Design the fixed pin on which an idler gear turns, under the deck of a robot's swivel. Taking the deck's underside as datum, a 25 mm reamed hole runs up 49 mm to an open, flat boss. Below it hang a 4 mm spacer, a 6205 bearing (25 × 52 × 15), another 4 mm spacer and a second 6205, which ends 38 mm down. Other gears turn 47 mm below the datum. The pin comes in from below and must carry the stack. Two meshes push the gear the same way with 7.1 kN in all at peak, 25 mm below the datum. It runs in grease, and 150 are needed a year.

The pin is a short cantilever, so bending at the deck sets its strength: 7,100 N × 25 mm on a 25 mm section (1,530 mm³) gives 116 MPa. Tempered 42CrMo4 bears that with a wide margin, and its seats can be ground.

A head of 32 mm, 6 mm high, carries the lower inner ring. It ends 44 mm below the deck, 3 mm above the gears. The 34 mm under the bearings is ground 0.01 mm over 25, a light fit for the rings, and the rest is 25 mm for the deck's hole.

The top end stops 6 mm short of the boss and is tapped M12, 28 mm deep. A screw and a thick washer on the boss can then pull the pin up, and clamp rings and spacers between head and deck. The drilling ends above the deck's underside, so the loaded section is solid.

The part in CadQuery (millimetres):

```python
"""Idler pin, upright along z; the deck's underside lies at z = 36."""

import cadquery as cq

STOCK = 3
RING = 0.02
EDGE = 0.5
PIN_TAP = 28

# its head carries the idler, and a screw draws it up against the deck
START, HEAD_TOP, RING_TOP, TOP = -8, -2, 32, 79
HEAD_R = 32 / 2
PIN_R = 25 / 2
RING_R = (25 + RING / 2) / 2
STEP = RING_R - PIN_R

# M12 end tap
TAP_D, PITCH = 12, 1.75
CORE_D = 10.3
CORE_DEPTH = PIN_TAP + 3 * PITCH
DRILL_POINT = 0.3 * CORE_D  # Twist drills end in 118 degrees

pin = (
    cq.Workplane("XZ")
    .polyline([
        (0, START),
        (HEAD_R - EDGE, START),
        (HEAD_R, START + EDGE),
        (HEAD_R, HEAD_TOP - EDGE),
        (HEAD_R - EDGE, HEAD_TOP),
        (RING_R, HEAD_TOP),
        (RING_R, RING_TOP - STEP),
        (PIN_R, RING_TOP),
        (PIN_R, TOP - EDGE),
        (PIN_R - EDGE, TOP),
        (0, TOP),
    ])
    .close()
    .revolve(360, (0, 0, 0), (0, 1, 0))
)

end_tap = (
    cq.Workplane("XZ", origin=(0, 0, TOP))
    .polyline([
        (0, STOCK),
        (TAP_D / 2, STOCK),
        (TAP_D / 2, -PIN_TAP),
        (CORE_D / 2, -PIN_TAP),
        (CORE_D / 2, -CORE_DEPTH),
        (0, -CORE_DEPTH - DRILL_POINT),
    ])
    .close()
    .revolve(360, (0, 0, 0), (0, 1, 0))
)

result = pin.cut(end_tap)
```
